- Feeds one pole of five C13 outlets in a row from a single push-on terminal.
- Datum: middle of the bar's back; z toward the plugs (mm).
- Plug blades, 4 x 2, arrive every 24.4. With three poles, a plug should pull out at 10 to 50 N.
- Moulded channel: 4.9 wide, 7.2 deep, 113.4 long. Above it, at each outlet, a pocket 6.0 wide, narrowing to 5.7 at z = 25. A 1 mm spacer beside the blade's path, from z = 18.4 up, can hold contacts apart.
- Behind the bar: a 1.6 cover with a slot for a standard 6.3 x 0.8 tab, centred 56.95 along and 1.8 aside. The terminal needs 8.5 of tab behind the cover.
- 16 A for good, at no more than 5 A/mm²; 55 °C.
- 120,000 a year.

The tab must be 0.8 mm thick, so the whole bar is one blank of 0.8 mm half-hard C260 brass. It is stamped in a progressive die, folded to a 4.4 mm channel on a multi-slide and tinned.

The tab continues one side wall, so it needs no bend of its own. Its neck is 5 x 0.8 = 4 mm², which gives 4 A/mm². At the tab's hole it is 4.3.

Five pairs of 8 mm leaves rise from the channel and touch the blade about 20 mm up. They are formed to a 0.4 mm gap and shown as they sit, 1 mm apart on the spacer. A blade bends each one 0.8 mm from free. A plain strip 19.7 mm long would press with 12 N; the continuous wall at its foot raises my estimate to 14 to 17 N. Six leaves then hold a plug with 14 to 46 N, to be tested. The stress where a leaf leaves the wall is about 260 MPa. Flared tips lead the blade in.

The part in FreeCAD (millimetres):

```python
"""Contact bar. A channel with five pairs of leaves toward +z and a tab at one end toward -z."""

from math import cos, radians, sin, tan

import FreeCAD as App
import Part
from FreeCAD import Vector

OUTLET_PITCH = 24.4
GANG = 5
OUTLET_Y = [(i - (GANG - 1) / 2) * OUTLET_PITCH for i in range(GANG)]
GROOVE_DEPTH = 18
WALL = 1.6
BAR_T, BAR_R, BAR_W, BAR_H = 0.8, 0.8, 4.4, 7
LEAF_W, LEAF_KINK, LEAF_LEAN, LEAF_FLARE, LEAF_TIP = 8, 8.8, 4.7, 35, 1.5
LEAF_GAP = 1
WEB_L = 2 * OUTLET_Y[-1] + LEAF_W
TAB_W, TAB_L, TAB_SLIT, TAB_CHAMFER, TAB_HOLE, TAB_HOLE_AT = 6.3, 8.5, 1, 1, 1.6, 4.5  # IEC 61210 tab, 6.3 x 0.8
TAB_X, TAB_Y = (BAR_W - BAR_T) / 2, WEB_L / 2 + TAB_SLIT + TAB_W / 2
TAB_OUT, TAB_NECK = WALL + TAB_L, 5


def both_sides(path):
    return [(-x, z) for x, z in reversed(path)] + path


def leaf_path(offset):
    """One side of the bar: root, kink, contact point and flared tip, offset outward from the middle line."""
    lean, flare = radians(LEAF_LEAN), radians(LEAF_FLARE)
    rounding = (BAR_R + BAR_T / 2) * (tan((lean + flare) / 2) * sin(lean) + cos(lean) - 1)
    x, contact_x = TAB_X, (LEAF_GAP + BAR_T) / 2 - rounding
    contact_z = LEAF_KINK + (x - contact_x) / tan(lean)
    miter, tilt = offset / cos((lean + flare) / 2), (lean - flare) / 2
    return [
        (x + offset, BAR_T / 2 - offset),
        (x + offset, LEAF_KINK + offset * tan(lean / 2)),
        (contact_x + miter * cos(tilt), contact_z + miter * sin(tilt)),
        (contact_x + LEAF_TIP * sin(flare) + offset * cos(flare),
         contact_z + LEAF_TIP * cos(flare) - offset * sin(flare)),
    ]


def fillet_bends(body, corners, radius):
    """Round the lengthwise edges that pass through the given (x, z) corners."""
    points = [Vector(x, 0, z) for x, z in corners]
    edges = [e for e in body.Edges if any((e.CenterOfMass - p).Length < 1e-3 for p in points)]
    return body.makeFillet(radius, edges)


outer, inner = leaf_path(BAR_T / 2), leaf_path(-BAR_T / 2)
profile = [Vector(x, -WEB_L / 2, z) for x, z in both_sides(outer) + both_sides(inner)[::-1]]
bar = Part.Face(Part.makePolygon(profile + profile[:1])).extrude(Vector(0, WEB_L, 0))
# the contact point bends the other way than the root; the slight kink stays sharp
bar = fillet_bends(bar, both_sides([inner[0], outer[2]]), BAR_R)
bar = fillet_bends(bar, both_sides([outer[0], inner[2]]), BAR_R + BAR_T)

grooves = [
    Part.makeBox(2 * BAR_W, OUTLET_PITCH - LEAF_W, GROOVE_DEPTH, Vector(-BAR_W, y + LEAF_W / 2, BAR_H))
    for y in OUTLET_Y[:-1]
]

tab_x, tab_y0, tab_y1 = TAB_X - BAR_T / 2, TAB_Y - TAB_W / 2, TAB_Y + TAB_W / 2
outline = [
    Vector(tab_x, tab_y0, BAR_H),
    Vector(tab_x, tab_y0, TAB_CHAMFER - TAB_OUT),
    Vector(tab_x, tab_y0 + TAB_CHAMFER, -TAB_OUT),
    Vector(tab_x, tab_y1 - TAB_CHAMFER, -TAB_OUT),
    Vector(tab_x, tab_y1, TAB_CHAMFER - TAB_OUT),
    Vector(tab_x, tab_y1, BAR_H),
]
tab = Part.Face(Part.makePolygon(outline + outline[:1])).extrude(Vector(BAR_T, 0, 0))
hole = Part.makeCylinder(
    TAB_HOLE / 2, 2 * BAR_T, Vector(TAB_X - BAR_T, TAB_Y, TAB_HOLE_AT - TAB_OUT), Vector(1, 0, 0)
)
neck = Part.makeBox(BAR_T, TAB_W, TAB_NECK, Vector(tab_x, WEB_L / 2 - TAB_W / 2, BAR_H - TAB_NECK))

result = bar.cut(grooves).multiFuse([tab.cut(hole), neck]).removeSplitter()
Part.show(result)
```
